Beginners fly into walls. This part keeps the wall away from a spinning propeller on a 132 g toy quadcopter, one at each corner, 400,000 a year.

Datum: the rotor axis, with z = 0 at the underside of the pod and 0° pointing outward along the arm.

- The pod's round skirt is 20.8 mm across. Stops above it lie at z 4.
- A lug at radius 13, 0°, has a 1.1 mm hole for a 1.4 x 5 screw from below.
- Two windows in the skirt at ±99° are 4.6 mm wide and start at z 1.2.
- The blades sweep a radius of 68 mm. Their tips pass between z 32 and 36, and nothing of them comes below z 28.
- Stay within 77 mm of the axis, measured parallel to the aircraft's sides. The rotors stand 166 mm apart and the aircraft may be 320 mm across.

The walls come from outboard, over about 65° to each side of the arm. The case to meet is a bump at 1 m/s on one corner, 0.066 J, with no contact with the blades. Every gram here costs flight time.

Two wishes collide here: 0.066 J to absorb, and almost no mass to do it with. I choose moulded PP, which gives and springs back.

A rim, 79 mm from the axis at its middle, is carried by three spokes that rise in a bowl from the pod. All are T sections: a 1.3 mm flange with a rib 2.2 mm wide at the ring and about 1.5 mm at the rim. At mid-rim the rib's top reaches z 34, level with the blade tips.

Parallel to the aircraft's sides the rim comes to 7 × cos 45° + 72 = 76.95 mm from the axis, just within the limit. A rim radius of 73.5 mm would leave more room to the tips, but it would come to 78.45 mm, 1.45 mm over the limit.

The gap to the tips at mid-rim is about 9 mm. With a 1 mm flange, a 1.7 mm rib and the rest in proportion, I estimate that 6 N would close it. The guard would then store only 6 × 9 / 2 = 27 mJ and miss the 1 m/s bump. The rib's top at mid-rim would also lie at z 32.7, barely level with the tips.

The bump has to be met, so I spend the mass: rim and spokes are 1.3 times as wide and high as that. Bending stiffness rises with the fourth power, 2.86 times, so about 17 N closes the 9 mm and the guard stores 17 × 9 / 2 = 77 mJ. That costs about 2.3 g a guard; the aircraft then weighs 141 g and its bump is 0.071 J, which the guard takes at mid-rim.

A hit near a rim corner is worse, and there the bump is still missed. At 60° from the arm the rim already rounds into its corner, and the inner face of its rib stands only about 4.4 mm outside the tips. Even at the same stiffness 8.3 N closes that, and the guard stores 8.3 × 4.4 / 2 = 18 mJ. More stiffness would cost still more mass at the worst place.

All this rests on my estimate of 6 N for the lighter sections, so the rim of a first moulding must be pushed in by 9 mm at its middle and the force read before the guard is released. It must be at least 16 N.

An open ring, 4 mm high, slips over the skirt. Two teeth snap into the windows and one sunk screw at the lug secures it.

The model, in CadQuery:

```python
"""Guard. The underside of its ring lies on z = 0. Spokes and rim are T sections, whose rib stands level with the blades at the rim."""

import math
import cadquery as cq

DRAFT = 0.6
CLEAR_D = 1.6
WELL_D = 3.1
BOSS_D = 3.2
GUARD_SCREW_R = 13
SKIRT_D = 20.8
BOWL_FLAT, BOWL_R = 14, 87
GUARD_T, GUARD_EDGE = 1.3, 0.4
GUARD_RIB, GUARD_CREST = 2.2, ((16.5, 9.6), (50, 7.8), (82.5, 6.2))  # a rib on spokes and rim: its width at the ring; radius and height over the bowl
RIM_RIB_INSET = 1.3
RIM_R, RIM_CENTRE, RIM_W, RIM_CORNER = 72, 7, 4.4, 13  # parallel to the aircraft's sides the rim stays within 77 of the axis
SPOKE_ANGLE, SPOKE_OFFSET, SPOKE_W, MIDDLE_SPOKE_W, SPOKE_FILLET = 68, 2.3, 5.5, 4.9, 6.5
RING_D, RING_BORE, RING_ANGLE = 26, SKIRT_D + 0.2, 112
RING_H, RING_TAPER, GUARD_SINK, LUG_END = 4, 4.5, 1.8, GUARD_SCREW_R + BOSS_D / 2
TOOTH_ANGLE, TOOTH_W, TOOTH_REACH, SILL_H = 99, 4, 0.7, 1.2  # the ring's ends snap over two sills of the skirt, 16 behind the lug
LEAD_IN = 0.4


def drafted(sketch, z0, z1, draft=DRAFT):
    """Extrudes the sketch from z0 to z1, narrowing by the draft on its way."""
    return cq.Workplane("XY", origin=(0, 0, z0)).placeSketch(sketch).extrude(z1 - z0, taper=draft)


def turned(profile):
    """Revolves a polygon."""
    return cq.Workplane("XZ").polyline(profile).close().revolve(360, (0, 0), (0, 1))


def bowl_height(radius, lift=0.0):
    """The height of the guard's underside, or of a bowl so far inside it."""
    return BOWL_R - math.sqrt((BOWL_R - lift) ** 2 - (radius - BOWL_FLAT) ** 2)


def bowl_line(share, reach):
    """Start, middle and end of the guard's arc out to the radius reach, that share of its thickness over the underside."""
    return [(r, bowl_height(r, share * GUARD_T)) for r in (BOWL_FLAT, (BOWL_FLAT + reach) / 2, reach)]


def sector(angle, inset=0.0):
    """A wedge about +x, its sides so far inside that angle."""
    apex = inset / math.sin(math.radians(angle))
    x, y = apex + 200 * math.cos(math.radians(angle)), 200 * math.sin(math.radians(angle))
    return [(apex, 0), (x, -y), (200, -200), (200, 200), (x, y), (apex, 0)]


def rim_plan(radius, inset, corner):
    """The rim's circle between the outer spokes, with rounded corners."""
    return (
        cq.Sketch()
        .push([(RIM_CENTRE, 0)])
        .circle(radius)
        .reset()
        .polygon(sector(SPOKE_ANGLE, inset), mode="i")
        .clean()
        .vertices(">Y or <Y")
        .fillet(corner)
        .reset()
    )


def guard_plan():
    windows = (
        rim_plan(RIM_R - RIM_W, SPOKE_OFFSET + SPOKE_W / 2, RIM_CORNER - RIM_W)
        .circle(RING_D / 2, mode="s")
        .rect(4 * RIM_R, MIDDLE_SPOKE_W, mode="s")
        .clean()
        .vertices(cq.selectors.BoxSelector((-200, -RING_D, -1), (200, RING_D, 1)))
        .fillet(SPOKE_FILLET)
        .reset()
    )
    ring = cq.Sketch().circle(RING_D / 2).polygon(sector(RING_ANGLE), mode="i").clean()
    return (
        rim_plan(RIM_R, SPOKE_OFFSET - SPOKE_W / 2, RIM_CORNER)
        .face(ring)
        .clean()
        .vertices(cq.selectors.BoxSelector((0, -RING_D, -1), (RING_D, RING_D, 1)))
        .fillet(2)
        .reset()
        .circle(RING_BORE / 2, mode="s")
        .face(windows, mode="s")
        .clean()
    )


def rib_edge(side):
    """The plan of the guard's rib, out to its outer (1) or inner (-1) face."""
    return rim_plan(
        RIM_R - RIM_RIB_INSET + side * GUARD_RIB / 2,
        SPOKE_OFFSET - side * GUARD_RIB / 2,
        RIM_CORNER - RIM_W / 2 + side * GUARD_RIB / 2,
    )


reach, hub = GUARD_CREST[-1][0], GUARD_CREST[0][0]
section = cq.Plane(origin=(0, 0, 0), xDir=(-1, 0, 0), normal=(0, 1, 0))

foot = bowl_line(0.5, reach)
crest = [(r, bowl_height(r) + high) for r, high in GUARD_CREST]
rib_section = (
    cq.Workplane(section)
    .moveTo(0, GUARD_T / 2)
    .lineTo(*foot[0])
    .threePointArc(foot[1], foot[2])
    .lineTo(*crest[2])
    .threePointArc(crest[1], crest[0])
    .lineTo(LUG_END + 0.2, RING_H)
    .lineTo(0, RING_H)
    .close()
    .revolve(360, (0, 0), (0, 1))
)
middle_rib = drafted(cq.Sketch().rect(4 * RIM_R, GUARD_RIB), 0, BOWL_R / 2)
rib_windows = drafted(rib_edge(-1), 0, BOWL_R / 2, -DRAFT).cut(middle_rib)
rib = drafted(rib_edge(1), 0, BOWL_R / 2).cut(rib_windows).intersect(rib_section)

roots = guard_plan().circle(RING_D, mode="i").clean()
ring = drafted(roots, GUARD_T / 2, 2 * RING_H).intersect(
    turned([(0, GUARD_T / 2), (hub + RING_TAPER, GUARD_T / 2), (hub, RING_H), (0, RING_H)])
)

tip, root, sill = SKIRT_D / 2 - TOOTH_REACH, RING_BORE / 2, SILL_H + 0.05
tooth = (
    cq.Workplane("XZ")
    .polyline([(tip, sill), (root + 1, sill), (root + 1, RING_H - LEAD_IN), (root, RING_H - LEAD_IN), (tip, sill + 0.7)])
    .close()
    .extrude(TOOTH_W / 2, both=True)
)

under, over = bowl_line(0, reach), bowl_line(1, reach)
guard = (
    cq.Workplane(section)
    .moveTo(0, 0)
    .lineTo(*under[0])
    .threePointArc(under[1], under[2])
    .lineTo(*over[2])
    .threePointArc(over[1], over[0])
    .lineTo(0, GUARD_T)
    .close()
    .revolve(360, (0, 0), (0, 1))
    .intersect(cq.Workplane("XY").placeSketch(guard_plan()).extrude(BOWL_R, both=True))
)
guard = (
    guard.edges("not |Z")
    .filter(lambda edge: edge.geomType() != "CIRCLE" or round(edge.radius(), 2) not in (BOWL_FLAT, RING_BORE / 2))
    .fillet(GUARD_EDGE)
)
guard = guard.union(ring.add(rib)).cut(
    turned([(0, 0), (RING_BORE / 2, 0), (RING_BORE / 2, RING_H - LEAD_IN), (RING_BORE / 2 + LEAD_IN, RING_H), (0, RING_H)])
)
for flank in (1, -1):
    guard = guard.union(tooth.rotate((0, 0, 0), (0, 0, 1), flank * TOOTH_ANGLE))
for d, depth in ((WELL_D - 0.1, GUARD_SINK), (CLEAR_D, RING_H)):
    guard = guard.cut(cq.Workplane("XY").center(GUARD_SCREW_R, 0).circle(d / 2).extrude(depth))

result = guard
```
